To open the robot's lid, fingers push in a flush flap in the side wall and lift the lid's rim above it. Design that flap. Each robot has two, so 3,000 a year.

Take x along the wall from the opening's middle, y up from the pivot axis, z outward from the wall's face. The wall is 3 mm thick and bowed outward at about R1740. Its opening is 83 mm wide, from y = 3 to 22.6, with lower corners of R4. It is open at the top, where the wall ends; the lid's rim starts at y = 23 and lies outside the wall's face. The pivot lies at z = -9.5: two 3 mm pins, held in lugs whose inner faces stand at x = ±47.6.

A torsion spring sits on one pin. Its 0.6 mm leg presses outward on the flap's back at x = 38.5, y = 14. The flap swings 70 degrees inward and must shut flush by itself. Inside, the edge of a steel sheet stops it at 70 degrees, about 14 mm up the flap from the pivot axis. Fingers may push with 50 N at the middle. It is a visible, painted surface.

The flap is a plate of 82.2 × 18.8 mm, which leaves 0.4 mm at the sides and the sill, and 0.8 mm under the lid's rim. Its top edge rises by about 1.8 mm as it swings, but by then it has moved in behind the rim. It is 3.4 mm thick. With 50 N at mid-span between the pivots, 91 mm apart, it sees about 31 MPa, which PC-ABS carries; at 2 mm it would see about 90 and break.

Two ears, 2.8 mm thick, reach back to the pins and end about 0.7 mm short of the lugs there. Their holes are 3.3 mm, so the flap turns freely. Beside the ears, two pads run out behind the wall and shut against its back. They stop the flat face 0.25 mm below the bowed skin at the middle and about as much above it at the ends, which shares out the step.

A small rib, 1.2 mm from the edge of one pad, keeps the spring's leg from wandering. Injection moulding gives plate, ears, pads and rib in one shot, with one degree of draft on all four: upright sides, even 2 mm high, would scrape along the steel as the flap leaves the mould. The rib tapers toward its tip. The pads lean instead, by 0.035 mm over their 2 mm: their tops and inner ends leave the mould's rear half, their lower sides and outer ends the front half, which reaches past them to the ears. The ear holes are drilled afterwards in a jig, which saves a slide in the mould.

The part in FreeCAD (millimetres):

```python
"""Grip flap. Its two pads close against the back of the wall."""

import math

import FreeCAD as App
import Part
from FreeCAD import Vector

SIDES = (1, -1)  # the flap's two ends, along x
X = Vector(1, 0, 0)
BAND_Z = 598
WALL = 3
GAP = 0.4
GRIP_Y, GRIP_Z = (2, 85), 578  # the opening's ends and sill, measured on the robot; fingers push the flap in, and lift the lid by its rim
GRIP_PIN = (3, 9.5)
GRIP_EAR_X = 47
GRIP_BACK = 3.65
PAD_LEAN = 0.035  # one degree over the pads' 2 mm
TAPER = math.tan(math.radians(1))


def rectangle(x, y, z, width, height):
    """A rectangular wire centred on x, y."""
    a, b = width / 2, height / 2
    corners = [(x - a, y - b), (x + a, y - b), (x + a, y + b), (x - a, y + b)]
    return Part.makePolygon([Vector(px, py, z) for px, py in corners + corners[:1]])


def tapered_down(x, y, z, width, height, depth):
    """A block that narrows by one degree a side on its way down from z."""
    inset = 2 * depth * TAPER
    return Part.makeLoft([rectangle(x, y, z, width, height),
                          rectangle(x, y, z - depth, width - inset, height - inset)], True, True)


def outline(half, low, high, r, z):
    """The flap's outline, with its two low corners rounded."""
    k = r * math.sqrt(0.5)
    a, b = Vector(half, high, z), Vector(-half, high, z)
    c, d = Vector(-half, low + r, z), Vector(-half + r, low, z)
    e, f = Vector(half - r, low, z), Vector(half, low + r, z)
    left = Vector(-half + r - k, low + r - k, z)
    right = Vector(half - r + k, low + r - k, z)
    curves = [Part.LineSegment(a, b), Part.LineSegment(b, c), Part.Arc(c, left, d),
              Part.LineSegment(d, e), Part.Arc(e, right, f), Part.LineSegment(f, a)]
    return Part.Wire([curve.toShape() for curve in curves])


GRIP_HALF = (GRIP_Y[1] - GRIP_Y[0]) / 2
FLAP_HOLES = (2.98, 3.3)
GRIP_TIPS = ((34.3, -12, -WALL - 0.45), (38.5, 14, -GRIP_BACK - 0.15))  # the spring's legs press on wall and flap
drilled = True

half, low, high = GRIP_HALF - GAP, GRIP_PIN[0] + GAP, BAND_Z - GRIP_Z + GRIP_PIN[0] - 2 * GAP
inset = (GRIP_BACK - 0.25) * TAPER
flap = Part.makeLoft([outline(half, low, high, 3.6, -GRIP_BACK),
                      outline(half - inset, low + inset, high - inset, 3.6 - inset, -0.25)], True, True)

parts = []
for s in SIDES:  # pads and ears
    px, py = s * (half - 2 + GRIP_EAR_X) / 2, (low + high - 4) / 2
    width, height = GRIP_EAR_X - half + 2, high - 4 - low
    # the pad leans, so that each side leaves its own half of the mould
    parts.append(Part.makeLoft([rectangle(px, py, -GRIP_BACK - 2, width, height),
                                rectangle(px - s * PAD_LEAN, py + PAD_LEAN, -GRIP_BACK, width, height)], True, True))
    parts.append(tapered_down(s * (GRIP_EAR_X - 1.4), 2.5, -GRIP_BACK - 2, 2.8, 12, GRIP_PIN[1] + 3.6 - GRIP_BACK - 2))

x, y, _ = GRIP_TIPS[1]  # the spring's leg is seated between a rib and the pad's edge
parts.append(tapered_down(x - 1.4, y - 1, -GRIP_BACK, 1.6, 8, 2))
flap = flap.multiFuse(parts).removeSplitter()

if drilled:
    flap = flap.cut(Part.makeCylinder(FLAP_HOLES[1] / 2, 4 * GRIP_EAR_X, Vector(-2 * GRIP_EAR_X, 0, -GRIP_PIN[1]), X))

result = flap
Part.show(result)
```
